- Fixed to a hatch frame; the nose of a slam latch catches under it.
- Datum: the frame's upright face.
- Nose: 12 mm wide. Its tip stands 6 to 8 mm from the frame, depending on the latch's setting, and draws back 9.6 mm to open. It needs at least 6 mm of overlap.
- Closing: the nose's sloping underside comes down on the edge and slides over it.
- Load: 250 N outwards, at worst right at the edge.
- The builder fits it with two M4 or #8 screws and needs some sideways latitude.
- Salt spray.
- 20,000 a year.

A bent angle does this job, in 1.5 mm 316 sheet from a progressive die, then tumbled. The lip reaches 14 mm from the frame. That overlaps the nose by 6 mm at the least, and the drawn-back nose still clears it by 1.6 mm.

Length comes from the load: 250 N at the edge, 13.25 mm from the middle of the bend's sheet, gives 200 MPa over 44 mm. At 30 mm it would be 294 MPa, beyond annealed 316.

The inside bend radius is 2.5 mm. Two slots, 6.5 by 4.5 mm, lie across the load, so the strike can shift sideways but the pull cannot slide it. They are 24 mm apart, which puts the screw heads beside the nose. The edge that meets the nose is rounded to 0.4 mm.

The model, in OpenSCAD:

```openscad
// Strike, drawn lying down: the frame's upright face is z = 0, and outwards is toward -Y.

$fn = 96;

STRIKE_L = 44;
STRIKE_T = 1.5;
STRIKE_LIP = 14;
STRIKE_FOOT = 16;
STRIKE_R = 2.5;
CORNER_R = 2;
SLOT_W = 4.5;  // for M4 or #8 screws; the slots lie across the load
SLOT_L = 6.5;
SLOT_Y = 11;
SLOT_PITCH = 24;
LIP_R = 0.4;  // the punched edge's rolled side meets the ramp

BEND_R = STRIKE_R + STRIKE_T;  // outside of the bend
eps = 0.01;

// Across the sheet, with the rolled side at y = 0
module section() {
    hull() {
        for (x = [-1, 1] * (STRIKE_L / 2 - LIP_R))
            translate([x, LIP_R]) circle(r = LIP_R);
        translate([-STRIKE_L / 2, LIP_R]) square([STRIKE_L, STRIKE_T - LIP_R]);
    }
}

module corner() {
    translate([0, 0, LIP_R]) cylinder(r = CORNER_R, h = STRIKE_T - LIP_R);
    rotate_extrude() translate([CORNER_R - LIP_R, LIP_R]) circle(r = LIP_R);
}

// Flat leg from the bend to y = reach, with the rolled side at z = 0
module leg(reach) {
    hull() {
        translate([0, BEND_R, 0]) rotate([90, 0, 0]) linear_extrude(eps) section();
        for (x = [-1, 1] * (STRIKE_L / 2 - CORNER_R))
            translate([x, reach - CORNER_R, 0]) corner();
    }
}

module bend() {
    translate([0, BEND_R, BEND_R])
        rotate([90, 0, 90])
            rotate(180)
                rotate_extrude(angle = 90)
                    translate([BEND_R, 0]) rotate(90) section();
}

module strike() {
    leg(STRIKE_FOOT);
    bend();
    mirror([0, 1, -1]) leg(STRIKE_LIP);
}

module slots() {
    for (x = [-SLOT_PITCH / 2, SLOT_PITCH / 2])
        translate([x, SLOT_Y, -eps])
            linear_extrude(STRIKE_T + 2 * eps)
                hull()
                    for (dx = [-1, 1] * (SLOT_L - SLOT_W) / 2)
                        translate([dx, 0]) circle(d = SLOT_W);
}

difference() {
    strike();
    slots();
}
```
